One of two end frames that carry a tether reel's works. Datum: centre line and floor (x, y in mm). Three shafts run in 22 x 6 mm ball bearings at (0, 102) for the drum, (0, 231) for the crank and (-44, 206.9) for the winder; a fixed 6.35 mm rod ends at (-26, 232), 4.5 mm into the frame. Four tie bars meet its inner face with M3 threads at (-54, 248), (7.5, 248) and (±50, 11.3). A gear motor's plate lies on that face at (45, 208.5) and slides ±2.5 mm along x; it has three M3 threads on a 27 mm radius, at 50, 180 and 310 degrees, for screws with 7 mm washers, and the motor's screw heads cover a 25.4 mm square. Belt pull: 59 N. A 60 mm felt brake rubs round the drum shaft with 25 N. The housing is 159 mm wide inside, 137 at the top, and its inside reaches from y = 6.5 to 276.5 at the centre line. Wet; 2,000 a year.

So many seats in one plane ask for a moulding, and glass-filled PP is stiff and takes up hardly any water, so the shafts' distances stay true when wet.

The frame is a 2.5 mm plate with a rim 8.5 mm deep in all. The side toward the drum is flat, because felt, tie bars and motor plate all lie on it. Rim, ribs and bearing bosses stand on the other side. A level rib runs into the drum's boss, where the brake presses.

The bearing seats are 21.92 mm, a light press fit for the 22 mm rings, on a floor with a 19 mm hole. Moulding can't hold that size, so they are milled afterwards. The rod rests in a blind hole and needs no screw.

At the motor, a 32 x 27 mm window clears the screw heads over the whole slide. Three slots, 5 mm longer than the screws need, let the plate tighten the belt. An unbroken rim would leave only 1 mm of the 2.5 mm outward free: there the washer at 50 degrees would meet the round at the rim's foot, and at full slide it would stand 0.5 mm into the rim. So the rim is cut away down to the plate beside that slot, over 8 mm from y = 225.2 to 233.2, as it is at the lower tie bars. The washer then has its whole slide, and at the end of it the plate still reaches 1.6 mm past it.

The part in CadQuery (millimetres):

```python
"""Crank frame. X and Y are the brief's; Z runs outward along the shafts, and the face toward the drum lies at Z = 105."""

import math
import cadquery as cq

DRAFT = 1
SLOPE = math.tan(math.radians(DRAFT))
WALL, ROOT_R = 2.5, 1  # shells and housings, and the round in their inside corners
CLEAR_M3 = 3.4
RAIL_D = 6.35
REEL_FOOT = 4
REEL_TOP = 279
REEL_WIDE = 82
REEL_NARROW = 71
DRUM, CRANK = (0, 102), (0, 231)
MOTOR, WINDER, GUIDE_ROD = (45, 208.5), (-44, 206.9), (-26, 232)
RECESS_X = 14
FRAME_Z = 105
FRAME_DEPTH = 8.5
BAR = 7.938
BAR_Y = 248
TOP_BARS = [(-54, BAR_Y), (RECESS_X - WALL - BAR / 2, BAR_Y)]
LOW_BARS = [(s * 50, REEL_FOOT + 50 * SLOPE + WALL + BAR / 2) for s in (-1, 1)]


def polar(r, degrees):
    return r * math.cos(math.radians(degrees)), r * math.sin(math.radians(degrees))


def pegs(d, points, start, end, draft=0):
    """Round pins or holes of diameter d at start, which narrow toward end by the draft."""
    return cq.Workplane("XY", origin=(0, 0, start)).pushPoints(points).circle(d / 2).extrude(end - start, taper=draft)


def outline(points, z=0.0):
    """A closed wire through (x, y) or (x, y, corner radius)."""
    face = cq.Face.makeFromWires(cq.Wire.makePolygon([cq.Vector(p[0], p[1], 0) for p in points], close=True))
    for p in points:
        if len(p) > 2:
            corner = min(face.Vertices(), key=lambda v: math.hypot(v.X - p[0], v.Y - p[1]))
            face = face.fillet2D(p[2], [corner])
    return face.outerWire().moved(cq.Location(cq.Vector(0, 0, z)))


def tapered(x0, x1, y0, y1, z0, z1):
    """A rib, pad or pocket that has these sizes at z0 and narrows toward z1."""
    less = abs(z1 - z0) * SLOPE
    return (
        cq.Workplane("XY", origin=((x0 + x1) / 2, (y0 + y1) / 2, z0))
        .rect(x1 - x0, y1 - y0)
        .workplane(offset=z1 - z0)
        .rect(x1 - x0 - 2 * less, y1 - y0 - 2 * less)
        .loft(ruled=True)
    )


def reel_outline(inset=0.0, z=0.0):
    """The housing's end view; the roof falls and the floor rises from the seam by the draft."""
    floor, wide = REEL_FOOT + inset, REEL_WIDE - inset
    half = [
        (wide, floor + wide * SLOPE, 22 - inset),
        (REEL_NARROW - inset, REEL_TOP - inset - (REEL_NARROW - inset) * SLOPE, 25 - inset),
    ]
    return outline([(0, floor), *half, (0, REEL_TOP - inset), *[(-x, y, r) for x, y, r in half[::-1]]], z)


def reel_slab(inset, z0, z1, draft):
    wires = [reel_outline(inset, z0), reel_outline(inset + abs(z1 - z0) * math.tan(math.radians(draft)), z1)]
    return cq.Workplane(obj=cq.Solid.makeLoft(wires, True))


def reel_tray(inset, z0, z1, draft, r=ROOT_R):
    """The room in a panel or frame, from its mouth to the round at its floor."""
    room = (
        cq.Workplane("XY")
        .add(reel_outline(inset))
        .toPending()
        .extrude(abs(z1 - z0), taper=draft)
        .faces(">Z")
        .edges()
        .fillet(r)
    )
    if z1 < z0:
        room = room.rotate((0, 0, 0), (0, 1, 0), 180)
    return room.translate((0, 0, z0))


BEARING_D = 22
SEAT_D = BEARING_D - 0.08


def reel_frame(end, allowance, rib_half=74, rib_foot=REEL_FOOT + 4):
    """The plate, rim and three bearing seats that both frames have; the control end's is turned about, so its X runs the other way."""
    face, top = FRAME_Z + WALL, FRAME_Z + FRAME_DEPTH
    seats = [(end * x, y) for x, y in (DRUM, CRANK, WINDER)]
    rod = (end * GUIDE_ROD[0], GUIDE_ROD[1])
    frame = (
        reel_slab(WALL + 0.4, FRAME_Z, top, DRAFT)
        .cut(reel_tray(WALL + 2.4, top, face, DRAFT))
        .union(tapered(-rib_half, rib_half, DRUM[1] - 0.9, DRUM[1] + 0.9, face, top - 1))
        .union(tapered(-0.9, 0.9, rib_foot, 76, face, top - 1))
        .union(tapered(-0.9, 0.9, 128, 220, face, top - 1))
        .union(pegs(BEARING_D + 5.4, seats, face, top, DRAFT))
        .union(pegs(10.6, [rod], face, top - 1, DRAFT))
        .cut(pegs(SEAT_D - allowance, seats, face, top))
        .cut(pegs(BEARING_D - 3, seats, FRAME_Z, face))
        .cut(pegs(RAIL_D + 0.2, [rod], FRAME_Z, FRAME_Z + 5, 0.6))
        .cut(pegs(CLEAR_M3, [(end * x, y) for x, y in TOP_BARS + LOW_BARS], FRAME_Z, face))
    )
    for x, y in LOW_BARS:
        frame = frame.cut(tapered(x - 4, x + 4, y - 8, y + 4, top + 1, face))
    return frame


MOTOR_SHIFT, PLATE_EAR_R, PLATE_EARS = 2.5, 27, (50, 180, 310)  # its plate slides along X to tighten the belt, and is locked by screws that lie clear of belt and pulleys
PLATE_SCREWS = [polar(PLATE_EAR_R, a) for a in PLATE_EARS]
allowance = 0

window = (
    cq.Workplane("XY", origin=(*MOTOR, FRAME_Z))
    .rect(27 + 2 * MOTOR_SHIFT, 27)
    .extrude(WALL)
    .edges("|Z")
    .fillet(3.5)
)
slots = (
    cq.Workplane("XY", origin=(*MOTOR, FRAME_Z))
    .pushPoints(PLATE_SCREWS)
    .slot2D(2 * MOTOR_SHIFT + CLEAR_M3, CLEAR_M3)
    .extrude(WALL)
)
frame = reel_frame(1, allowance).cut(window).cut(slots)

x, y = MOTOR[0] + PLATE_SCREWS[0][0], MOTOR[1] + PLATE_SCREWS[0][1]
frame = frame.cut(tapered(x, x + 12, y - 4, y + 4, FRAME_Z + FRAME_DEPTH + 1, FRAME_Z + WALL))  # the gap in the rim lets this screw's washer slide all the way out

result = frame
```
